The end plate of a saw vise's bed holds the fixed jaw. Datum: the underside of the bed's 22 mm top plate, on the bed's centreline.

Two side plates, 240 apart inside, run down 58 from the datum at this end. The jaw is a 25 mm plate that lies against the bed's end face and reaches 74 below the datum. Four M12 x 30 screws hold it, at 30 and 90 to each side of the centreline and 16 below the datum. Their heads are sunk, leaving 13 of jaw under each.

Clamping pushes the jaw away from the bed with up to 9.8 kN, 172 above the datum. The jaw must stand square to the bed within normal milling accuracy. Coolant runs over everything. Quantity: 150 a year.

The push acts high up, so the jaw tips about the plate's lower edge and pulls on the screws. With the full depth of 58 the pull is 9.8 x 230 / 42 = 54 kN, or 13.4 kN per screw. A shallower plate would shorten that 42 mm lever and raise the pull, so I use all the depth that the side plates offer.

The plate is 18 mm S235. The screws reach 17 mm into it, 1.4 times their diameter.

Held only at its ends, the plate would bend too far. I weld it along the top plate as well. The tipping jaw also presses on the plate's lower edge, with 54 - 9.8 = 44 kN, 42 mm below the screws. If the plate takes all of that, it bends most at the row of holes: 44,000 x 42 / ((240 - 4 x 12) x 18² / 6) = 178 N/mm². S235 of this thickness yields at 225, and the side plates' ends take a share of the push, so the plate holds.

It is laser-cut from 20 mm plate and welded into the bed, which is then stress-relieved. Only after that are the face milled and the M12 holes drilled and tapped, so weld distortion doesn't reach the jaw.

The model, in FreeCAD:

```python
"""Bed tail, lying flat: x runs across the bed, y is the height above the floor, and the jaw's face is at z = 18.

The brief's datum, under the top plate on the bed's centreline, is at x = -161, y = 678.
"""

import FreeCAD as App
import Part
from FreeCAD import Vector

TABLE_Z = 700
BED_FRONT = -296
BED_REAR = -26
BED_TOP_T = 22
BED_SIDE_T = 15
BED_END_T = 18
BED_UNDER = TABLE_Z - BED_TOP_T
VISE_Y, BED_W = (BED_FRONT + BED_REAR) / 2, BED_REAR - BED_FRONT
BED_INSIDE = BED_W - 2 * BED_SIDE_T
BED_TAIL_Z = 620
FIXED_JAW_SCREWS = [(VISE_Y + y, 662) for y in (-90, -30, 30, 90)]


def block(x0, x1, y0, y1, z0, z1):
    return Part.makeBox(x1 - x0, y1 - y0, z1 - z0, Vector(x0, y0, z0))


def holes(shape, d, places=((0, 0),)):
    """Through holes along z."""
    box = shape.BoundBox
    drills = [Part.makeCylinder(d / 2, box.ZLength + 2, Vector(x, y, box.ZMin - 1)) for x, y in places]
    return shape.cut(drills)


plate = block(VISE_Y - BED_INSIDE / 2, VISE_Y + BED_INSIDE / 2, BED_TAIL_Z, BED_UNDER, 0, BED_END_T)
plate = holes(plate, 12, FIXED_JAW_SCREWS)

result = plate
Part.show(result)
```
